Each end of a 120 × 200 mm box beam with 8 mm walls needs a closing plate that joins it to the next bed section or to the track's end plate. With the beam's vertical axis and underside as datum, the end plate has 22 mm holes on the axis at 45 and 160 mm, a rail pad runs flush over the top at 200 mm, an 80 × 20 mm rack bar starts 60 mm outboard with its underside at 146 mm, and a moving guard passes 160 mm outboard, down to 145 mm. The joint carries 14.6 kN·m of bending that opens it at the bottom, must go back together in line after transport, and passes through a 600 °C furnace with the beam closed; 1,200 plates a year.

The joint has to be bolted from outside the closed tube, so the plate must be wider than the beam. It reaches 110 mm inboard. Outboard an ear reaches 130 mm, between 20 and 145 mm up, which keeps it under the rack bar and inside the guard. The corner where the bar lies stays sharp; the others have an 8 mm radius.

Four M16 bolts sit at 45 and 128 mm height, 88 mm inboard and 103 mm outboard. Pivoting about the top edge, 14.6 kN·m puts 39 kN on each lower bolt and 18 kN on each upper one. The ear's two bolts act 43 mm from the tube: 57 kN × 43 mm on a section 125 × 23 mm gives 222 MPa, so I choose S355.

The plate is laser-cut and drilled, then faced to 23 mm after welding. A 12 mm dowel hole is reamed together with its partner's. Two M20 threads take the end plate, and four 6.6 mm holes vent the tube.

CAD program (FreeCAD, mm):

```python
"""Beam flange. Closes a beam. It takes the end plate, or the next section, with which its dowel hole is reamed in line."""

import FreeCAD as App
import Part
from FreeCAD import Vector

GAUGE = 325  # centre line to each beam and rail
BEAM_W = 120
BEAM_H = 200
BEAM_Z = 100
FLANGE_T, FLANGE_IN, EAR_OUT, EAR_Z = 23, 215, 455, (120, 245)  # faced after welding, and left bare
SPLICE_PIN = (12, 40)
END_SCREW_Z, SPLICE_X, SPLICE_Z, SPLICE_DOWEL = (145, 260), (237, 428), (145, 228), (237, 186)
CLEAR = {4: 4.5, 6: 6.6, 8: 9, 10: 11, 12: 13.5, 16: 17.5, 20: 22}
SIDES = (-1, 1)


def grid(across, along, x=0, y=0):
    """The four corners of a hole pattern."""
    return [(x + i * across / 2, y + j * along / 2) for i in SIDES for j in SIDES]


def bores(z, points, d, depth):
    """Holes from a height down into the piece that is being built."""
    return [Part.makeCylinder(d / 2, depth, Vector(x, y, z - depth)) for x, y in points]


FLANGE_TAPPED = [(0, z - BEAM_Z) for z in END_SCREW_Z]
FLANGE_BOLTS = [(x - GAUGE, z - BEAM_Z) for x in SPLICE_X for z in SPLICE_Z]
FLANGE_DOWEL = [(SPLICE_DOWEL[0] - GAUGE, SPLICE_DOWEL[1] - BEAM_Z)]
FLANGE_VENTS = grid(80, 140, 0, BEAM_H / 2)  # they vent the beam in the furnace

inner, outer, ear = FLANGE_IN - GAUGE, BEAM_W / 2, EAR_OUT - GAUGE
low, high = (z - BEAM_Z for z in EAR_Z)
corners = [(inner, 0), (outer, 0), (outer, low), (ear, low), (ear, high), (outer, high), (outer, BEAM_H), (inner, BEAM_H)]
outline = Part.makePolygon([Vector(x, y, 0) for x, y in corners + corners[:1]])
flange = Part.Face(outline).extrude(Vector(0, 0, FLANGE_T))

sharp = Vector(outer, high, FLANGE_T / 2)  # the rack bar lies in the sharp corner
upright = [e for e in flange.Edges if abs(e.CenterOfMass.z - FLANGE_T / 2) < 0.01]
flange = flange.makeFillet(8, [e for e in upright if e.CenterOfMass.distanceToPoint(sharp) > 0.01])

holes = bores(FLANGE_T, FLANGE_TAPPED, 20, FLANGE_T)
holes += bores(FLANGE_T, FLANGE_BOLTS, CLEAR[16], FLANGE_T)
holes += bores(FLANGE_T, FLANGE_VENTS, CLEAR[6], FLANGE_T)
holes += bores(FLANGE_T, FLANGE_DOWEL, SPLICE_PIN[0], FLANGE_T)

result = flange.cut(holes)
Part.show(result)
```
